- The blade of a priming screw that lifts coolant to a pump's first impeller when the tank is low.
- Carried by a hub 15.875 mm in diameter and 60 mm long. Heights are from the hub's lower end.
- A washer lies under the hub, and the impeller's back plate on top of it.
- Turns in a bore of 37 mm. From 53 mm up, the impeller's vanes begin at a radius of 18.8 mm and turn with it.
- Clockwise seen from above, 2,870 rpm. The liquid must move up.
- Flow: 133 L/min, about 2.5 m/s along the bore.
- Chips up to 2 mm pass through.
- 10,000 pieces a year.

To push the liquid rather than hold it back, the blade must advance faster than the flow. A lead of 60 mm gives 60 x 2,870 / 60 = 2.9 m/s, against 2.5 m/s. Turning clockwise from above, it must be right-handed to lift.

There is one blade, so the passage stays wide open to chips. It covers 345°, less than a full turn, so no part of it lies over another and two helical tools can press it along the axis from a flat ring sector. The material is 1 mm 304 sheet, which welds to the hub.

It rises 57.5 mm and nearly fills the hub's length. The outside is 35.5 mm: 0.75 mm clear of the bore and 1 mm clear of the vanes. The root has 0.05 mm of play on the hub for the weld.

CAD program (FreeCAD, mm):

```python
"""Inducer flight. Its lower end is at z = 0, which lies 0.5 mm above the hub's lower end."""

from math import hypot, pi

import FreeCAD as App
import Part
from FreeCAD import Vector

SHEET = 1
BAR_D = 15.875
FLIGHT_D = 35.5
FLIGHT_ARC = 345
FLIGHT_LEAD = 60  # advances 2.9 m/s at 2870 rpm, against 2.5 m/s in the throat at 133 L/min


def flight_t(r):
    """The flight's sheet, measured along the axis."""
    return SHEET * hypot(1, FLIGHT_LEAD / (2 * pi * r))


def ramp(arc, *section):
    """Part of one turn of a right-handed helical ramp, from the (radius, height) corners of its section."""
    points = [Vector(r, 0, z) for r, z in section]
    profile = Part.makePolygon(points + points[:1])
    helix = Part.makeHelix(FLIGHT_LEAD, FLIGHT_LEAD * arc / 360, FLIGHT_D / 2)
    return Part.Wire(helix.Edges).makePipeShell([profile], True, True)  # solid, Frenet


root, tip = BAR_D / 2 + 0.05, FLIGHT_D / 2

result = ramp(FLIGHT_ARC, (root, 0), (tip, 0), (tip, flight_t(tip)), (root, flight_t(root)))  # lifts a low tank level to the first eye
Part.show(result)
```
